A watertight pod at the stern of a survey boat holds a motor speed controller, and this cover closes its aft end. The pod is an aluminium tube 160 mm outside. From its end face inward the bore is 155 mm for 10 mm, then narrows to a smooth 153 mm between 13.5 and 24 mm. Four 4.5 mm holes pierce the wall at 45° to the vertical, 6 mm from the end. The controller, 44 × 70 mm at its base with two M4 screws 80 mm apart, passes up to 40 A at 24 V and must give its heat to the water outside through this part. The cover sits at the waterline, fresh or salt, and comes off for service. Make 100 a year.

Sealing and cooling pull in opposite directions: one wants a stiff ring, the other a short path to the water. One piece of 6061-T6 does both, turned from a slice of bar and pocketed on the mill.

A 152.7 mm spigot reaches 22 mm into the tube. It carries a 148 × 3 mm O-ring in a groove of 148.2 mm, leaving a 2.4 mm gap, so the cord is squeezed by 20%. The wider mouth keeps the ring off the screw holes as it goes in.

Four radial M4 screws hold the cover outside the seal. Their threads are blind, so no screw opens a leak.

The rim is flush with the tube, 160 mm on 160 mm, and offers no grip to draw the cover out against the O-ring. So the outer face has two M4 threads 8 mm deep, 136 mm apart on the horizontal centre line, for two screws to pull it by. These are blind too: they end in the solid ring, 5 mm outside the pockets.

The controller bolts to a pad 48 mm wide and 13 mm thick, which spreads heat and gives its M4 threads 7 mm without breaking through. Beside the pad the floor is pocketed to 4 mm to save weight.

CAD program (CadQuery, mm):

```python
"""Pod cover. It is also the speed controller's heat sink. z = 0 is the tube's end face; on the boat z runs aft, out of the tube, x to starboard and y up."""

from math import cos, radians, sin, sqrt, tan
import cadquery as cq

SIDES = (-1, 1)  # here below and above the middle, or to port and starboard of it
UP, DOWN = (0, 0, 1), (0, 0, -1)  # along the part's own z, which points aft on the boat
PITCH = {3: 0.5, 4: 0.7, 5: 0.8, 6: 1, 8: 1.25, 12: 1.75}  # ISO 261 coarse

POD_D = 160
POD_SEAT = 153
SPIGOT_PLAY = 0.3
POD_MOUTH, POD_MOUTH_L = 155, 10  # lets the O-ring past the screw holes
COVER_T, COVER_SPIGOT, COVER_RECESS, COVER_RECESS_L, COVER_SCREW_AT = 4, 22, 124, 13, 6
COVER_GROOVE, COVER_GROOVE_AT, COVER_GROOVE_W = 148.2, 14, 4  # for an O-ring 148 x 3
COVER_PAD, COVER_POCKET_CORNER = 48, 11  # the floor is thick only under the speed controller
ESC_SCREW = 40
COVER_PULL = 68  # from the middle to each of two blind threads, for screws that draw the cover out


def tapped(point, along, size, depth):
    """A tapped hole; a blind one is drilled three pitches deeper than its thread."""
    step = PITCH[size]
    drill_r = round(size - step + 0.04, 1) / 2
    drill_depth = depth + 3 * step
    tool = (
        cq.Workplane("XZ")
        .polyline([
            (0, 0), (size / 2, 0), (size / 2, depth), (drill_r, depth),
            (drill_r, drill_depth), (0, drill_depth + drill_r / tan(radians(59))),
        ])
        .close()
        .revolve(360, (0, 0, 0), (0, 1, 0))
    )
    return tool.val().moved(cq.Plane(origin=point, normal=along).location)


def around(radius, angles):
    return [(radius * cos(radians(a)), radius * sin(radians(a))) for a in angles]


DIAGONALS = (45, 135, 225, 315)


def radial(radius, z, angles):
    """Places on a cylinder, each with the way in."""
    return [((radius * x, radius * y, z), (-x, -y, 0)) for x, y in around(1, angles)]


SPIGOT_R, LAND_R = (POD_SEAT - SPIGOT_PLAY) / 2, POD_MOUTH / 2 - SPIGOT_PLAY
COVER = [(0, COVER_T), (POD_D / 2 - 1.5, COVER_T), (POD_D / 2, COVER_T - 1.5), (POD_D / 2, 0), (LAND_R, 0), (LAND_R, -POD_MOUTH_L), (SPIGOT_R, -POD_MOUTH_L - 1), (SPIGOT_R, -COVER_GROOVE_AT),
         (COVER_GROOVE / 2, -COVER_GROOVE_AT), (COVER_GROOVE / 2, -COVER_GROOVE_AT - COVER_GROOVE_W), (SPIGOT_R, -COVER_GROOVE_AT - COVER_GROOVE_W), (SPIGOT_R, 1 - COVER_SPIGOT), (SPIGOT_R - 1, -COVER_SPIGOT),
         (COVER_RECESS / 2, -COVER_SPIGOT), (COVER_RECESS / 2, COVER_RECESS_L - COVER_SPIGOT), (0, COVER_RECESS_L - COVER_SPIGOT)]
COVER_HOLES = [tapped(*place, 4, 9) for place in radial(LAND_R, -COVER_SCREW_AT, DIAGONALS)] + [tapped((0, s * ESC_SCREW, COVER_RECESS_L - COVER_SPIGOT), UP, 4, 7) for s in SIDES] + [tapped((s * COVER_PULL, 0, COVER_T), DOWN, 4, 8) for s in SIDES]


def cover_pocket():
    """The pocket to starboard of the pad."""
    r, x = COVER_RECESS / 2 - 1, COVER_PAD / 2
    y = sqrt(r**2 - x**2)
    return (
        cq.Workplane("XY")
        .moveTo(x, -y)
        .threePointArc((r, 0), (x, y))
        .close()
        .extrude(-COVER_SPIGOT)
        .edges("|Z")
        .fillet(COVER_POCKET_CORNER)
    )


cover = cq.Workplane("XZ").polyline(COVER).close().revolve(360, (0, 0, 0), (0, 1, 0))
for hole in COVER_HOLES:
    cover = cover.cut(cq.Workplane(obj=hole))

pocket = cover_pocket()
result = cover.cut(pocket).cut(pocket.mirror("YZ"))
```
